- Job: clamps the left charging strip of a robotic mower into a pocket on top of its nose, and covers it.
- Datum: the nose's top face is z = 0; x points outward from the mower's middle, y rearward; mm.
- Pocket: floor at z = −8. Corners at (30, 6), (58, 14), (58, 78) and (43, 86), with 0.3 clearance at the floor. It is open outward: the floor ends at the nose's side, at about x = 41.5 where y = 14 and x = 52 where y = 78, and strip and holder overhang it.
- Strip: 1 thick, flat on the floor. It turns up outside the pocket, with its upright from x = 60 to 61; keep that free.
- Two 2.9 mm tapping screws come up through floor and strip at (37.2, 28) and (43.8, 68). Their tips reach z = −0.9.
- A lead is soldered into a 2 mm hole in the strip at (40, 48), and the joint stands above it.
- Load: the screws' clamping, and the station's contacts sliding along the strip.
- Sun, rain and wet grass. 60,000 a year.

The holder must press the strip down at two screws, leave room for a solder joint and look closed from above. It is moulded in ASA, which stands sun and rain, in a plain two-plate mould.

It is a shallow cap, 8.6 mm high, with walls and roof of about 2 mm. The hollow is high enough for the solder, but a plain inner wall passes only 1.1 mm from the joint's middle. That leaves 0.1 mm round the lead's hole, too little for any joint, and a wall that stands on solder keeps the bosses off the strip. So this wall has a round relief, 4 mm across about the joint's middle, from its foot up to z = −4. It gives the solder 1 mm round the hole, and 1.1 mm of wall stays outside it. The joint must be kept small enough to fit inside: at most 3.5 mm across and 2.5 mm high. Two 6.2 mm bosses reach down to z = −7, the strip's upper face, so the screws clamp the strip directly between boss and pocket floor. Their 2.3 mm pilot holes are 7.2 mm deep. The screws enter by 6.1 mm, and 1.4 mm of roof stays shut above each hole.

The outline follows the pocket and ends at x = 58, which leaves 2 mm to the strip's upright. The top edge is bevelled by 1.2 mm. Two grooves, 0.8 mm wide and 0.5 mm deep, run along the top.

The part in CadQuery (millimetres):

```python
"""Left contact holder. The left one, on the nose's top plane."""

import math
import cadquery as cq

WING = [(30, 6), (58, 14), (58, 78), (43, 86)]
WING_RADIUS = 2.5
WING_TOP = 1.6
WING_SEAT = -8
WING_LINES = (47.5, 52)  # two lines along its top
WING_SCREWS = [(37.2, 28), (43.8, 68)]
WING_LEAD = (40, 48)  # the lead is soldered into the strip here
STRIP_T = 1
SMALL_SCREW = 2.9
PILOT = {SMALL_SCREW: 2.3}
BOSS = {SMALL_SCREW: 6.2}


def tan(angle):
    return math.tan(math.radians(angle))


def outline(z, grow):
    """The wing's outline with rounded corners, grown, at height z."""
    core = cq.Wire.makePolygon([(x, y, z) for x, y in WING], close=True).offset2D(-WING_RADIUS)[0]
    return core.offset2D(WING_RADIUS + grow)[0]


def stack(levels):
    """A solid through the outline at each (height, growth)."""
    return cq.Workplane(obj=cq.Solid.makeLoft([outline(z, grow) for z, grow in levels], True))


seat = WING_SEAT + STRIP_T
base = cq.Plane(origin=(0, 0, seat))

holder = stack([(seat, 0), (WING_TOP - 1.2, -0.2), (WING_TOP, -1.4)])
holder = holder.cut(stack([(seat, -2), (WING_TOP - 2, -2 - (WING_TOP - 2 - seat) * tan(1))]))

bosses = (
    cq.Workplane(base)
    .pushPoints(WING_SCREWS)
    .circle(BOSS[SMALL_SCREW] / 2)
    .extrude(WING_TOP - 1.5 - seat, taper=-0.5)
)
pilots = (
    cq.Workplane(base)
    .pushPoints(WING_SCREWS)
    .circle(PILOT[SMALL_SCREW] / 2)
    .extrude(WING_TOP - 1.4 - seat)
)
holder = holder.union(bosses).cut(pilots)

# relief in the inner wall for the solder joint
relief = cq.Workplane(base).center(*WING_LEAD).circle(2).extrude(3, taper=1)
holder = holder.cut(relief)

lines = (
    cq.Workplane("XY", origin=(0, 0, WING_TOP - 0.5))
    .pushPoints([(x + 0.4, (17 + 76) / 2) for x in WING_LINES])
    .rect(0.8, 76 - 17)
    .extrude(1.5)
)
holder = holder.cut(lines)

result = holder
```
